Needed: 3,000 a year of the right-hand wall of a wardrobe drawer that carries 10 kg and is taken apart at house moves.

Lengths run back from its front end, heights up from its lower edge:
- A 450 mm runner profile lies under the lower edge. Its screws go up at 40, 225 and 400 mm, 6 mm in from the outer face.
- The drawer's front has a bolt at height 80, whose head is caught 34 mm back by a 15 mm cam, 12 high. An 8 mm dowel at height 40 stands out 20 mm.
- The drawer's back, 16 mm thick, is centred at 432 mm and takes 4 mm screws at heights 40 and 88.
- A 6 mm base has its underside at height 12 and enters the inner face by 5 mm.
- A door hinge is centred at height 136, and a screwdriver must reach it over this wall.

Three things compete for the thickness: the cam's bore, the groove for the base and the runner's screws. In 16 mm plywood they fit. The cam bore, 12.5 mm deep from the inside, leaves 3.5 mm at the outer face. The groove is 6 mm deep, so 10 mm of wood is left beside it. The runner's pilot holes, 2.5 mm across, end beside the groove with 2.75 mm between.

The groove is 6.8 mm wide, which lets the 6 mm base slide in from behind. It runs the full length, so it can be cut straight through. The 12 mm lip under it carries the base.

I make the wall 450 mm long, like the runner, and 110 high. With its 0.5 mm edge band it ends about 25 mm below the hinge's centre, and the driver passes over it.

The screws for the back come from outside through countersunk holes, and their heads end flush.

CAD program (CadQuery, mm):

```python
"""Right drawer side, lying on its outer face: lengths run from the front end toward -X, heights from the lower edge toward +Y."""

import cadquery as cq

T = 16  # board, bought faced with white melamine
RUNNER_L = 450
SLIDER_SCREWS = (40, 225, 400)
SLIDER_INSET = 6
DRAWER_H = 110
DRAWER_CAM, DRAWER_DOWEL, DRAWER_SCREWS = 80, 40, (40, 88)
DRAWER_BACK = RUNNER_L - 18  # mid-plane
GROOVE_W = 6.8
GROOVE_DEEP = 6
GROOVE_LIP = 12
GROOVE_Z = GROOVE_LIP + GROOVE_W / 2
CAM_D = 15
CAM_H = 12
CAM_REACH = 34
DOWEL_D, DOWEL_L, DOWEL_IN_FACE = 8, 30, 10
DOWEL_HOLE = (DOWEL_D - 0.1) / 2  # the flutes grip in it dry, so that the wardrobe knocks down again
DOWEL_EDGE = (DOWEL_HOLE, DOWEL_L - DOWEL_IN_FACE + 1)
CAM_BORE = (CAM_D / 2 + 0.1, CAM_H + 0.5)
BOLT_EDGE = (4, CAM_REACH)
PILOT_RUNNER = (1.25, 15)
CLEAR_R, SINK_R = 2.25, 4  # for 4 mm screws
RIGHT = -1
hand = RIGHT

top = cq.Workplane("XY", origin=(0, 0, T))
underside = cq.Workplane("YX")
front_end = cq.Workplane("YZ")
bottom_edge = cq.Workplane("XZ")

board = cq.Workplane("XY", origin=(hand * RUNNER_L / 2, DRAWER_H / 2, 0)).box(
    RUNNER_L, DRAWER_H, T, centered=(True, True, False)
)
groove = (
    top.center(hand * RUNNER_L / 2, GROOVE_Z)
    .rect(RUNNER_L, GROOVE_W)
    .extrude(-GROOVE_DEEP)
)
board = board.cut(groove)

radius, depth = CAM_BORE
board = board.copyWorkplane(top).pushPoints([(hand * CAM_REACH, DRAWER_CAM)]).hole(2 * radius, depth)

for z, (radius, depth) in ((DRAWER_CAM, BOLT_EDGE), (DRAWER_DOWEL, DOWEL_EDGE)):
    board = board.copyWorkplane(front_end).pushPoints([(z, T / 2)]).hole(2 * radius, depth)

board = (
    board.copyWorkplane(underside)
    .pushPoints([(z, hand * DRAWER_BACK) for z in DRAWER_SCREWS])
    .cskHole(2 * CLEAR_R, 2 * SINK_R, 90)
)

radius, depth = PILOT_RUNNER
board = (
    board.copyWorkplane(bottom_edge)
    .pushPoints([(hand * x, SLIDER_INSET) for x in SLIDER_SCREWS])
    .hole(2 * radius, depth)
)

result = board
```
